This plate closes the upper part of the rear end of a crane boom's innermost section and takes the pull of the chain that draws the section back in.

The section is a folded tube, 87 mm wide outside, with 4.76 mm walls and 12.8 mm outer corner radii at the top. Take its top face as datum. The chain ends in a steel lug, 22 mm wide and 12.7 mm thick, which is welded to the plate's rear face on the centre line, 44.6 mm below the datum. A fixed-height hydraulic cylinder runs through the section underneath; its top is 54 mm below the datum, and the plate must pass along it freely.

In work the chain pulls up to 7 kN, mostly pad friction. If the section jams, it can pull 16.7 kN: the cylinder draws in with 33.4 kN, and the chain runs round a pulley on the section that the cylinder moves, so it gets half. 60 a year.

The pull comes near the plate's lower edge, which has to stay free because the cylinder passes below. So thickness does the work.

I use 12.7 mm S355, cut by laser. Taken as a simple beam, 82 mm between the middles of the section's walls and 51.5 mm deep, it would see about 215 MPa at the 16.7 kN of a jam. But the pull comes 8 mm from the free edge, so only some 40 mm of the depth carries it, and the stress is nearer 280 MPa, against a yield of 355. The welds along the sides stiffen its edges and lower that a little; I don't count on it. At the working 7 kN the same sum gives about 115 MPa.

It is sized for a jam because, if it or its welds let go, the section can run out of a lowered boom. A 7.94 mm plate would bear the working pull, at about 300 MPa, but a jam would bring it to about 700 MPa, twice the yield, and bend it for good.

The extra 4.8 mm lies to the rear. With the boom drawn in, that leaves 2.6 mm to the next section's end plate. I ask the lug's designer for a lug 45.2 mm long here, instead of 50, so that the chain's end stays where it is. The like lug on top of the section keeps its 50 mm.

The plate is 85 mm wide and starts 1 mm below the top face, so the tube's edge stands proud along the top and sides and leaves a step for the weld. A fillet on that 1 mm step alone would have a throat of 0.7 mm and, over 40 mm on each side, see about 300 MPa in a jam. So the front edge has a 3 mm bevel along the top and sides, and a weld that fills it sees about 70 MPa. The upper corners have a 10 mm radius to stay inside the tube's own. The lower ones are square, so that the weld runs right down beside the pull. The lower edge lies 52.5 mm below the datum: it backs the whole lug and clears the cylinder by 1.5 mm.

The part in CadQuery (millimetres):

```python
"""Inner end plate.

x runs forward from the middle of its thickness, and z up from the boom's pivot: the section's top face lies at z = 197.48.
"""

import cadquery as cq

T5 = 4.76
T13 = 12.7
BOOM_HALF = 70
WALL, PAD_T, TOP_PAD_T, PAD_PLAY = T5, 8, 16, 0.5  # a section rests on its keel; its top and sides have room for the folding


def nested(section):
    half, top = section
    return half - WALL - PAD_T - PAD_PLAY, top - WALL - TOP_PAD_T - PAD_PLAY


OUTER = (BOOM_HALF, 240)
MIDDLE = nested(OUTER)
INNER = nested(MIDDLE)
BULKHEAD_TOP = 143

result = (
    cq.Workplane("XY", origin=(0, 0, BULKHEAD_TOP + 2))
    .box(T13, 2 * (INNER[0] - 1), INNER[1] - 1 - (BULKHEAD_TOP + 2), centered=(True, True, False))
    .edges("|X and >Z")
    .fillet(10)
    .faces(">X")
    .edges("not <Z")
    .chamfer(3)  # for the weld to the section's end; the lower edge stays whole
)
```
